Nine insulated leads, each 2.8 mm across and 10.1 mm as a bundle, leave a motor through a 20 mm hole in its steel shell. Protect them from the edge and hold them steady.

The shell is 2.5 mm thick with an outside radius of 82.5 mm. The piece goes on from outside, after the leads are through. Around the hole's axis, a gasket edge lies 14.5 mm away and an earth terminal 18.5 mm away. Inside, the windings come no nearer than 12 mm to the shell's inner surface.

The leads are tied down elsewhere, so no pull reaches this piece. Expect a warm shell, vibration and some dust. 20,000 pieces a year.

The piece must squeeze through a hole and then stay there, which asks for rubber. EPDM stands the warmth, and moulding gives the groove and bore together.

The groove is 20.4 mm across, a 0.2 mm squeeze all round in the hole. It is 3 mm wide, to take the 2.5 mm shell and some of its curve. The upper flange is 25 mm across and clears the gasket edge by 2 mm.

Below, a 24 mm lip tapers to 21 mm as a lead-in. The underside is hollowed 4 mm deep, so this lip can fold inward on its way through. It ends 2.5 mm inside the shell, well clear of the windings.

One 9.8 mm bore grips the 10.1 mm bundle, and 1 mm radii at both mouths leave no edge to cut the insulation. Small gaps remain between the round leads.

CAD program (OpenSCAD, mm):

```openscad
// Grommet. Slides down over the nine leads and snaps into the shell: it grips them, and keeps them off the hole's edge.

$fn = 96;

LEAD_HOLE = 20;
GROMMET_BORE = 9.8;  // the bundle is 10.1 across
GROMMET_MOUTH = 1;
GROMMET_FIT = 0.2;
GROMMET_CROWN = 9.5;
GROMMET_HIGH = 4;

waist = LEAD_HOLE / 2 + GROMMET_FIT;

// Points on an arc of the bore's rounded mouth, centred at height z.
function mouth(z, from, to) = [
    for (i = [0 : $fn / 4])
        let (a = from + (to - from) * i / ($fn / 4))
        [GROMMET_BORE / 2 + GROMMET_MOUTH + GROMMET_MOUTH * cos(a), z + GROMMET_MOUTH * sin(a)]
];

module grommet() {
    rotate_extrude()
        polygon(concat(
            [[GROMMET_CROWN, GROMMET_HIGH], [12, 2], [12.5, 0], [waist, 0], [waist, -3], [12, -3],
             [10.5, -5], [8, -5], [7.7, -1]],
            mouth(-1 + GROMMET_MOUTH, 270, 180),
            mouth(GROMMET_HIGH - GROMMET_MOUTH, 180, 90)
        ));
}

grommet();
```
